Inside a robot vacuum cleaner, air has to get from the dust bin's filter to the blower, at up to 2,700 Pa below the room. Take the centre of the blower's inlet as datum: it faces up, is 30 mm across and carries a foam ring 3 mm thick. The bin's window faces forward 87 mm behind it, on the same centre line. It is sealed by a foam frame whose front face lies at 82 mm, with an opening 36.4 mm wide, from 3.8 to 17.2 mm above the datum. Two posts with holes for 2.2 mm screws stand 25 mm to either side, 62 mm behind, with tops at 4 mm. The roller's housing below reaches 1 mm under the datum; above, a rib of the shell bears down at 19 mm, close to the inlet's axis. 60,000 a year.

The passage is flat, since little height is free, and as wide as the bin's window. I mould it in ABS with walls of about 1.8 mm at the mouth, which thicken toward the nose, closed all round, so the only joints are the two foam ones.

One long slide forms the whole passage from the mouth. It needs 0.6° of draft, so the 13.4 mm height at the mouth shrinks to about 11 mm at the rounded nose. A 29 mm hole in the floor lies over the blower's inlet.

The underside runs 2 mm above the datum, which squeezes the foam ring by 1 mm and clears the roller's housing by 3 mm. At the mouth, a flange 4 mm wide and 2 mm thick backs the foam frame. Two ears take the screws at the rear. The nose has no screw: its top lies at 19 mm, where the shell's rib holds it down on the foam.

The part in FreeCAD (millimetres):

```python
"""Duct. The datum, the centre of the blower's inlet, is at (49, -42, 45) here; z is up, and the bin lies toward +y."""

import FreeCAD as App
import Part
from FreeCAD import Vector
from math import radians, tan

THIN = 1.8
DEEP = 0.6
SMALL_CLEAR = 2.5
MOUTH_Y = 40.3
FAN_AT = (49, -42)
DUCT_W, DUCT_Y, DUCT_Z, DUCT_SCREWS = 40, MOUTH_Y, (47, 64), [(24, 20), (74, 20)]


def bar(a, b, width, z0, z1):
    """A round-ended bar from a to b, between the heights z0 and z1."""
    a, b = Vector(a[0], a[1], z0), Vector(b[0], b[1], z0)
    along = (b - a).normalize() * (width / 2)
    side = Vector(-along.y, along.x, 0)
    edges = [
        Part.LineSegment(a - side, b - side).toShape(),
        Part.Arc(b - side, b + along, b + side).toShape(),
        Part.LineSegment(b + side, a + side).toShape(),
        Part.Arc(a + side, a - along, a - side).toShape(),
    ]
    return Part.Face(Part.Wire(edges)).extrude(Vector(0, 0, z1 - z0))


DUCT_MOUTH = (FAN_AT[0] - DUCT_W / 2 + THIN, FAN_AT[0] + DUCT_W / 2 - THIN, DUCT_Z[0] + THIN, DUCT_Z[1] - THIN)


def duct_room():
    """The passage, which narrows from the mouth to the round nose."""
    x0, x1, z0, z1 = DUCT_MOUTH
    r = 1.5
    end = FAN_AT[1] - DUCT_W / 2
    length = DUCT_Y - end
    t = length * tan(radians(DEEP))

    wide = Part.makeWedge(x0 + t, end, z0 + r, z0 + r, x0,
                          x1 - t, DUCT_Y, z1 - r, z1 - r, x1)
    tall = Part.makeWedge(x0 + r, end, z0 + t, z0, x0 + r,
                          x1 - r, DUCT_Y, z1 - t, z1, x1 - r)

    # rounded corners, a quarter of a cone each
    corners = []
    for x, z, turn in [(x1 - r, z1 - r, 0), (x0 + r, z1 - r, 90), (x0 + r, z0 + r, 180), (x1 - r, z0 + r, 270)]:
        corner = Part.makeCone(r, r - t, length, Vector(0, 0, 0), Vector(0, 0, 1), 90)
        corner.Placement = App.Placement(
            Vector(x, DUCT_Y, z),
            App.Rotation(Vector(1, 0, 0), 90) * App.Rotation(Vector(0, 0, 1), turn))
        corners.append(corner)

    room = wide.multiFuse([tall] + corners).removeSplitter()
    return room.common(bar(FAN_AT, (FAN_AT[0], 80), DUCT_W - 2 * THIN + 0.2, 40, 70))


x0, x1, z0, z1 = DUCT_MOUTH

# outer shell: a half cone for the nose and a straight run that ends inside the flange
height = DUCT_Z[1] - DUCT_Z[0]
r0 = (DUCT_W + 0.2) / 2
r1 = r0 - height * tan(radians(DEEP))
nose = Part.makeCone(r0, r1, height, Vector(0, 0, 0), Vector(0, 0, 1), 180)
nose.Placement = App.Placement(Vector(FAN_AT[0], FAN_AT[1], DUCT_Z[0]), App.Rotation(Vector(0, 0, 1), 180))
section = Part.makePolygon([
    Vector(FAN_AT[0] - r0, FAN_AT[1], DUCT_Z[0]),
    Vector(FAN_AT[0] + r0, FAN_AT[1], DUCT_Z[0]),
    Vector(FAN_AT[0] + r1, FAN_AT[1], DUCT_Z[1]),
    Vector(FAN_AT[0] - r1, FAN_AT[1], DUCT_Z[1]),
    Vector(FAN_AT[0] - r0, FAN_AT[1], DUCT_Z[0]),
])
run = Part.Face(section).extrude(Vector(0, DUCT_Y - 1 - FAN_AT[1], 0))
p = nose.fuse(run).removeSplitter()

top = [e for e in p.Edges
       if e.BoundBox.ZMin > DUCT_Z[1] - 0.1 and e.CenterOfMass.y < DUCT_Y - 2]
p = p.makeFillet(2, top)

flange = Part.makeBox(x1 - x0 + 8, 2, z1 - z0 + 8, Vector(x0 - 4, DUCT_Y - 2, z0 - 4))
ears = bar(DUCT_SCREWS[0], DUCT_SCREWS[1], 6.4, DUCT_Z[0] + 2, DUCT_Z[0] + 3.6)
p = p.fuse(flange).fuse(ears).removeSplitter()

p = p.cut(duct_room())
p = p.cut(Part.makeCylinder(29 / 2, 4, Vector(FAN_AT[0], FAN_AT[1], DUCT_Z[0])))
for x, y in DUCT_SCREWS:
    p = p.cut(Part.makeCylinder(SMALL_CLEAR / 2, 4, Vector(x, y, DUCT_Z[0])))

result = p.removeSplitter()
Part.show(result)
```
